A life-size robot hand of about 0.4 kg needs a stand for showcases and lab benches. Measure from the foot's centre on the table: x to the thumb, palm facing −y, z up, in mm.

- The hand's wrist face is a rounded rectangle 68 × 45. It has M3 inserts, 4 long, at ±20/±14 and a recess 12.4 across and 3.5 deep at 0/−6.
- M3 × 8 screws go in from below and must be reachable with a long key.
- The hand reaches 210 above its wrist, and the showcase allows 320.
- A rubber disc 126 across and 3 thick, with a hole 7 across under each wrist screw, is glued underneath; loose stops, 5 high, bear on the foot's edge.
- The hand may hold 0.5 kg, 80 in front of the centre, without tipping.
- A 20 N sideways knock can land 200 above the wrist while someone steadies the foot.
- Room temperature, 200 a year.

Tipping sets the foot. It turns over the disc's edge at 63 mm, so the held load pulls with 4.9 × 17 = 83 N mm against 3.9 × 63 = 246 N mm from the hand alone. The foot is 130 mm across and sweeps up into the 68 × 45 mm wrist at 77 mm, which keeps hand and stand to 287 mm.

PLA is stiff enough and prints well at this size; room temperature allows it. The stand prints foot down. It is hollow, with a conical vault and a cross-shaped well under roofs at 45°.

A steadied knock puts about 35 N on each far wrist screw, taken by a 4 mm deck. With the 4 mm inserts, that deck suits the 8 mm screws. Closed tubes, 7 mm inside, lead screw and key up to the deck, so a dropped screw cannot get lost in the hollow. A 12 mm spigot, off centre, lets the hand go on one way only.

The model, in CadQuery:

```python
"""Stand."""

import math
import cadquery as cq

DISC_T = 3
FOOT_R, RIM_Z, SHOULDER_Z, SHOULDER_R = 65, 9, 12.5, 62.5
SEAM_Z, WRIST_W, WRIST_D, WRIST_N = 77, 68, 45, 4.2
FLARE = [(SHOULDER_Z, 1), (15.5, 0.81), (19.5, 0.58), (24, 0.36), (29, 0.19), (35, 0.08), (43, 0.02), (55, -0.01), (66, -0.01), (SEAM_Z, 0)]
WELL_ARMS, DECK_T, VAULT_R = [(60, 16), (28, 38)], 4, 51
WRIST_SCREWS = [(x, y) for x in (-20, 20) for y in (-14, 14)]
PILOT_AT, PILOT_D, PILOT_H = (0, -6), 12, 3  # off centre, so that the hand goes on one way only
ACCESS_D, GUIDE_D = 7, 10  # closed tubes lead the wrist screws and their key up to the deck
M3_CLEAR = 3.6
EDGE_BREAK = 0.4
FAR = 100  # past any face


def eased(stations, values, at):
    """The value at a station, on a smooth curve through the given ones that never overshoots them."""
    k = min(max(sum(s <= at for s in stations) - 1, 0), len(values) - 2)
    rates = [(b - a) / (v - u) for a, b, u, v in zip(values, values[1:], stations, stations[1:])]
    slopes = [rates[0], *(2 * p * q / (p + q) if p * q > 0 else 0 for p, q in zip(rates, rates[1:])), rates[-1]]
    step = stations[k + 1] - stations[k]
    t = (at - stations[k]) / step
    return (1 - t) ** 2 * ((1 + 2 * t) * values[k] + t * step * slopes[k]) + t * t * ((3 - 2 * t) * values[k + 1] + (t - 1) * step * slopes[k + 1])


def even(rows, stations, count):
    """Faired rows at even steps: a loft through uneven sections bulges."""
    steps = [stations[0] + (stations[-1] - stations[0]) * k / (count - 1) for k in range(count)]
    rows = [[eased(stations, column, at) for column in zip(*rows)] for at in steps]
    return [rows[0], *([(a + 4 * b + c) / 6 for a, b, c in zip(*three)] for three in zip(rows, rows[1:], rows[2:])), rows[-1]]


def distances(points):
    return [sum(math.dist(a, b) for a, b in zip(points[:k], points[1:])) for k in range(len(points))]


def oval(fullness, count):
    """Points round a unit superellipse, from the middle of its back."""
    ways = [(-math.sin(math.tau * k / count), math.cos(math.tau * k / count)) for k in range(count)]
    sizes = [(abs(u) ** fullness + abs(v) ** fullness) ** (1 / fullness) for u, v in ways]
    return [(u / size, v / size) for (u, v), size in zip(ways, sizes)]


def ring(points):
    return cq.Wire.assembleEdges([cq.Edge.makeSpline(points, periodic=True, parameters=list(range(len(points) + 1)))])


def stand_skin():
    rings = []
    for z, spread in even(FLARE, distances([(z, spread * (SHOULDER_R - WRIST_D / 2)) for z, spread in FLARE]), 24):
        wrist = [cq.Vector(u * WRIST_W / 2, v * WRIST_D / 2, 0) for u, v in oval(WRIST_N, 32)]
        rings.append(ring([p * (1 - spread) + p.normalized() * (SHOULDER_R * spread) + cq.Vector(0, 0, z) for p in wrist]))
    return cq.Workplane(obj=cq.Solid.makeLoft(rings))


def spigot(diameter, height):
    return cq.Workplane("XY").circle(diameter / 2).extrude(height).edges(">Z").chamfer(EDGE_BREAK)


def stand_hollow():
    """A vault in the foot and a cross-shaped well between the wrist screws, both roofed at 45 degrees."""
    ridge = SEAM_Z - DECK_T
    along, across = [cq.Workplane("XY").rect(*arm).extrude(SEAM_Z) for arm in WELL_ARMS]
    roof = cq.Workplane("YZ").polyline([(-ridge, 0), (ridge, 0), (0, ridge)]).close().extrude(FAR, both=True)
    vault = cq.Solid.makeCone(VAULT_R, 0, VAULT_R, pnt=cq.Vector(0, 0, DISC_T))
    return along.union(across).intersect(roof).union(cq.Workplane(obj=vault))


foot = (
    cq.Workplane("YZ")
    .moveTo(0, SHOULDER_Z)
    .lineTo(0, DISC_T)
    .lineTo(FOOT_R - EDGE_BREAK, DISC_T)
    .lineTo(FOOT_R, DISC_T + EDGE_BREAK)
    .lineTo(FOOT_R, RIM_Z)
    .tangentArcPoint((SHOULDER_R + 0.1, SHOULDER_Z), relative=False)
    .close()
    .revolve(360, (0, 0, 0), (0, 1, 0))
)
guides = (
    cq.Workplane("XY", origin=(0, 0, DISC_T))
    .pushPoints(WRIST_SCREWS)
    .circle(GUIDE_D / 2)
    .extrude(SEAM_Z - DECK_T - DISC_T)
)
underside = cq.Workplane(cq.Plane(origin=(0, 0, DISC_T), xDir=(1, 0, 0), normal=(0, 0, -1)))

stand = (
    foot.union(stand_skin())
    .edges(">Z")
    .chamfer(EDGE_BREAK)
    .union(spigot(PILOT_D, PILOT_H).translate((*PILOT_AT, SEAM_Z)))
    .cut(stand_hollow())
    .union(guides)
    .copyWorkplane(underside)
    .pushPoints(WRIST_SCREWS)
    .cboreHole(M3_CLEAR, ACCESS_D, SEAM_Z - DECK_T - DISC_T)
)

result = stand
```
